A toothed belt moves the deck of a laboratory robot. This part carries the idler at the belt's front end and lets the belt be tensioned. Yearly need: 200.

Datum: idler axis in mid-adjustment, the side plate's inner face, and the belt's middle height.
- Idler: upright M4 stud, 8.5 mm long, 25.7 mm from the plate; its shoulder is 5.75 below the belt's middle.
- Plate: keyway 10 wide and 2 deep, along the belt, centred 13.25 below. M4 screws from outside pass two slots, 6 mm before and behind the axis, and stand 7.7 mm out of the keyway's floor.
- Adjustment: 2 mm each way.
- A 4 mm pin stands 8 mm out of the plate, 17 behind the axis at belt height, to push against.
- Room: 36 from the plate, 5.2 above. The deck comes to 14 behind.
- Pull: 110 N at a stall.

Tension should be set by a screw and not by hand while other screws are tightened. So a lug on the bracket takes an M4 jack screw, level with the belt, which pushes on the pin and bears the 110 N. The two plate screws only hold the bracket to the plate.

It is milled from one piece of 6061 and anodised. The body is 22 mm long, 15 high and reaches 32.7 from the plate, with the idler's thread in its top. At 11 mm behind the axis it still clears the deck by 1 mm when slid fully back.

The jack screw sits 21.2 mm beside the idler, so the pull also tips the bracket off the plate, with 110 x 21.2 = 2330 N mm. The farther plate screw, 17 mm from the body's end, holds that with 137 N at most. A key, 9.94 mm wide in the 10 mm way, guides the bracket along the belt. The key is 1.8 mm high, so the body seats on the plate. At the lug's root, 8 x 9 mm, bending is 632 / 96 = 6.6 N/mm².

The model, in OpenSCAD:

```openscad
// Idler bracket, drawn in its place in the robot: x to the front, y toward the
// side plate, z up, with the brief's datum at (319, 490, 68.75). Its key slides
// in the side plate's keyway. The jack screw in its lug tensions the belt and
// bears the pull, 110 N at a stall; two screws hold it to the plate.

$fn = 96;
eps = 0.01;

// M4
SCREW_D = 4;
PITCH = 0.7;
TAP_DRILL = 3.3;
WASHER_T = 0.8;  // ISO 7089

GUIDE_HEIGHT = 13;  // MGN12H
PLATE_T = 9.5;
RIGHT_Y = 490;
SADDLE_Y = RIGHT_Y - GUIDE_HEIGHT - 6;
PULLEY_R = 6.11;
BELT_Z = 68.75;
BELT_BACK = 0.63;
BELT_R = PULLEY_R + BELT_BACK;
PULLEY_Y = SADDLE_Y - BELT_R;
IDLER_X = 319;
IDLER_BLOCK = [[IDLER_X - 11, IDLER_X + 11], [PULLEY_Y - 7, RIGHT_Y], [48, 63]];
IDLER_SHELF = IDLER_BLOCK[2][1];
IDLER_KEY_Z = (IDLER_BLOCK[2][0] + IDLER_BLOCK[2][1]) / 2;
IDLER_KEY = [10, 2];
IDLER_STUD = 8.5;
JACK_LUG = [8, 9, 10.5];  // the jack screw bears on a dowel at the belt's height

IDLER_FIX_LENGTH = 16;
IDLER_FIX_GRIP = WASHER_T + PLATE_T - IDLER_KEY[1] + 0.2;

function pair(middle, spacing) = [middle - spacing / 2, middle + spacing / 2];

module block(xs, ys, zs) {
    translate([xs[0], ys[0], zs[0]])
        cube([xs[1] - xs[0], ys[1] - ys[0], zs[1] - zs[0]]);
}

// Threaded hole down from the origin; its tap drill ends in a point of 140 degrees.
module threaded(d, depth) {
    drill_r = TAP_DRILL / 2;
    drill_depth = depth + 2 * PITCH;
    rotate_extrude()
        polygon([
            [0, eps],
            [d / 2, eps],
            [d / 2, -depth],
            [drill_r, -depth],
            [drill_r, -drill_depth],
            [0, -drill_depth - drill_r * tan(20)]
        ]);
}

xs = IDLER_BLOCK[0];
ys = IDLER_BLOCK[1];
zs = IDLER_BLOCK[2];
wide = IDLER_KEY[0];
deep = IDLER_KEY[1];
long = JACK_LUG[0];
thick = JACK_LUG[1];
high = JACK_LUG[2];

difference() {
    union() {
        block(xs, ys, zs);
        // key
        block(xs, [ys[1] - 1, ys[1] + deep - 0.2], pair(IDLER_KEY_Z, wide - 0.06));
        // jack lug
        block([xs[0], xs[0] + long], [ys[1] - thick, ys[1]], [zs[1] - 1, zs[1] + high]);
    }

    // idler stud
    translate([IDLER_X, PULLEY_Y, IDLER_SHELF])
        threaded(SCREW_D, IDLER_STUD + 1.5 * PITCH);

    // screws from the side plate
    for (x = pair(IDLER_X, 12))
        translate([x, RIGHT_Y + PLATE_T + WASHER_T - IDLER_FIX_GRIP, IDLER_KEY_Z])
            rotate([-90, 0, 0])
                threaded(SCREW_D, IDLER_FIX_LENGTH - IDLER_FIX_GRIP + 1.5 * PITCH);

    // jack screw, through the lug
    translate([xs[0] - eps, RIGHT_Y - thick / 2, BELT_Z])
        rotate([0, 90, 0])
            cylinder(d = SCREW_D, h = long + 2 * eps);
}
```
